Job: the side wall of a housing with 800 V parts inside. Two per unit, 120 a year, and I want one shape for left and right.

The wall stands between two posts whose facing ends are 160 mm apart. Each has a groove 3 mm deep and 3.5 mm wide that starts 3 mm in from the housing's outer face. The floor and roof plates are 55 mm apart. Outside, the wall should lie flush with the posts. Inside, the nearest parts begin 10 mm from the outer face.

The wall must also hold the edge of a 4 mm partition, which slides in from below. The partition's faces are 29 and 33 mm behind the wall's middle, and its edge reaches to 3.25 mm from the outer face. There is no room in the wiring for another earth link. No dedicated tooling.

A metal wall round 800 V would need an earth link, so this one is GPO-3, an insulating laminate. It is routed from 6 mm sheet, which takes no tool of its own.

The panel is 165.5 x 54.5 mm, 0.5 mm less than its room each way, so that it slides in. A 3 x 3 mm rebate along each end of the outer face leaves a 3 mm tongue for the post's groove and brings the face flush with the posts.

The partition gets a groove 4.5 mm wide and 3 mm deep, centred 31 mm behind the middle. Half the sheet's thickness remains behind it. The groove runs the full height, so the partition can enter from below. This also makes the panel symmetrical top to bottom: turned upside down, it fits the other side with its groove still at the rear.

The model, in CadQuery:

```python
"""Side panel. Outer face on z = 0; a rebate at each end leaves a tongue for the post, and a groove inside takes the partition."""

import cadquery as cq

BASE_L = 200
WALL_H = 55
POST_L = 20
GROOVE, PLAY = 3, 0.5  # panel grooves in the posts; the play takes the sheets' tolerance
END_T = 4
SIDE_T = 6
SIDE_LIP = 3
SIDE_L = BASE_L - 2 * (POST_L - GROOVE) - PLAY
PANEL_H = WALL_H - PLAY
PARTITION_Y = 31

rebates = (
    cq.Workplane("XY")
    .rarray(SIDE_L - GROOVE, 1, 2, 1)
    .rect(GROOVE, PANEL_H)
    .extrude(-SIDE_LIP)
)
partition_groove = (
    cq.Workplane("XY", origin=(PARTITION_Y, 0, -SIDE_T))
    .rect(END_T + PLAY, PANEL_H)
    .extrude(GROOVE)
)

result = (
    cq.Workplane("XY")
    .rect(SIDE_L, PANEL_H)
    .extrude(-SIDE_T)
    .cut(rebates)
    .cut(partition_groove)
)
```
